- Central housing of a rolling stand for a therapy machine. It ties five legs together and covers the electronics.
- Datum: the stand's vertical axis; depths from the housing's top.
- Legs: 78 mm wide, 35 mm deep, tops 1 mm down. They butt against faces 107 mm from the axis, at 36°, 108°, 180°, 252° and 324°.
- A 12 mm floor plate joins the housing all round, its underside 46.5 mm down. A 1.5 mm cover lies under it.
- A 35 × 65 mm column (65 along y) passes through the top at x = 36 and stands on the floor plate.
- In the top: a mains inlet at x = 88, cut-out 27.5 × 47.5 mm (47.5 along y), whose snaps grip a 2.5 mm panel; M12 sockets at (−89, 24) and (−89, −20).
- Load: 255 N on one castor. Its stem is 151 mm beyond a leg's face and its wheel trails by 19 mm, so the lever is up to 170 mm, or 43 N m.
- Indoors, wiped clean. 150 a year.

Five legs and a floor plate have to be joined to this housing for good, so it is weldable mild steel, laser-cut and folded from one blank. The inlet's snaps set the sheet at 2.5 mm.

Ten walls fold down. Five are 78 mm wide, as wide as the legs that butt against them; the five between close the ring, so the floor plate can be welded all round. A leg's 43 N m acts over its 35 mm depth as a couple of about 1.2 kN, which the top sheet and the floor plate take between them.

The walls are 48 mm deep: 46.5 mm to the floor plate's underside and 1.5 mm for the cover, which then lies flush. Round reliefs at the ten corners let neighbouring bends form without tearing. Folding alone would leave each corner open: a 2.4 mm hole through the top, which widens to 5 mm at the foot of the bends, and a slit between the walls, 0.3 mm at its narrowest, through which cleaning fluid could reach the mains parts. So all ten corners are welded shut over their full height, against a copper backing bar, and ground flush before the legs and the floor plate are in the way: outside all over, inside over the lowest 13.5 mm, where floor plate and cover fit. The program shows the corners as folded, because the blank is unfolded from it.

The column's opening is 35.6 × 65.6 mm, 0.3 mm clear on each side for coating and tolerance. The tube's corners are rounded to 4 mm and the opening's to 3 mm, so that a slightly sharper tube still passes. That leaves gaps of at most 0.8 mm there, where square corners with round reliefs would leave 3.2 mm. Fluid would still creep through, so a bead of neutral-curing silicone sealant, laid all round once the column is bolted down, closes the opening. The sockets get 12.2 mm holes.

The part in CadQuery (millimetres):

```python
"""Hub."""

import math
import cadquery as cq

LEG_ANGLES = [180, 252, 324, 36, 108]
HUB_TOP, HUB_BOTTOM, HUB_REACH, HUB_HALF = 102, 54, 107, 40
BASE_T, BASE_BEND, RELIEF = 2.5, 2, 1.2
INLET_X, INLET_CUT = 88, (27.5, 47.5)  # IEC 60320 C14 with fuse and switch
SOCKETS = [(-89, 24), (-89, -20)]
COLUMN_X = 36
COLUMN = (35, 65)
Z = cq.Vector(0, 0, 1)


def tan(angle):
    return math.tan(math.radians(angle))


def polar(r, angle, z=0):
    return cq.Vector(r * math.cos(math.radians(angle)), r * math.sin(math.radians(angle)), z)


def flange(p, q, t, r, depth):
    """A wall bent down along the edge p to q of a sheet whose top is z = 0 and which lies left of that edge."""
    along, length = (q - p).normalized(), (q - p).Length
    out = along.cross(Z)
    bend = (
        cq.Workplane(cq.Plane(p + along * RELIEF - Z * (r + t), out, along * -1))
        .moveTo(0, r)
        .lineTo(0, r + t)
        .threePointArc(polar(r + t, 45), (r + t, 0))
        .lineTo(r, 0)
        .threePointArc(polar(r, 45), (0, r))
        .close()
        .extrude(-(length - 2 * RELIEF))
    )
    wall = (
        cq.Workplane(cq.Plane(p + out * r, along, out))
        .polyline([(-0.5, -r - t), (-0.5, -depth), (length + 0.5, -depth), (length + 0.5, -r - t)])
        .close()
        .extrude(t)
    )
    return bend.union(wall)


def hub_corners(inset):
    half = HUB_HALF - inset * tan(18)
    return [polar(HUB_REACH - inset, a) + polar(side * half, a + 90) for a in LEG_ANGLES for side in (-1, 1)]


def rounded_cutout(x, width, height, radius):
    """A cutter through the top, centred on (x, 0)."""
    return (
        cq.Workplane("XY", origin=(x, 0, -BASE_T))
        .box(width, height, BASE_T, centered=(True, True, False))
        .edges("|Z")
        .fillet(radius)
    )


edge = BASE_T + BASE_BEND
corners, depth = hub_corners(edge), HUB_TOP - HUB_BOTTOM
hub = cq.Workplane("XY").polyline(corners).close().extrude(-BASE_T)
# reliefs for folding; the corners are then welded shut and ground flush
hub = hub.cut(cq.Workplane("XY").pushPoints(corners).circle(RELIEF).extrude(-BASE_T))
for p, q in zip(corners, corners[1:] + corners[:1]):
    hub = hub.union(flange(p, q, BASE_T, BASE_BEND, depth))

# the tube's corners are 4; sealed all round once it is bolted down
hub = hub.cut(rounded_cutout(COLUMN_X, COLUMN[0] + 0.6, COLUMN[1] + 0.6, 3))
hub = hub.cut(rounded_cutout(INLET_X, *INLET_CUT, 1))
hub = hub.cut(cq.Workplane("XY").pushPoints(SOCKETS).circle(6.1).extrude(-BASE_T))  # M12 panel socket

result = hub
```
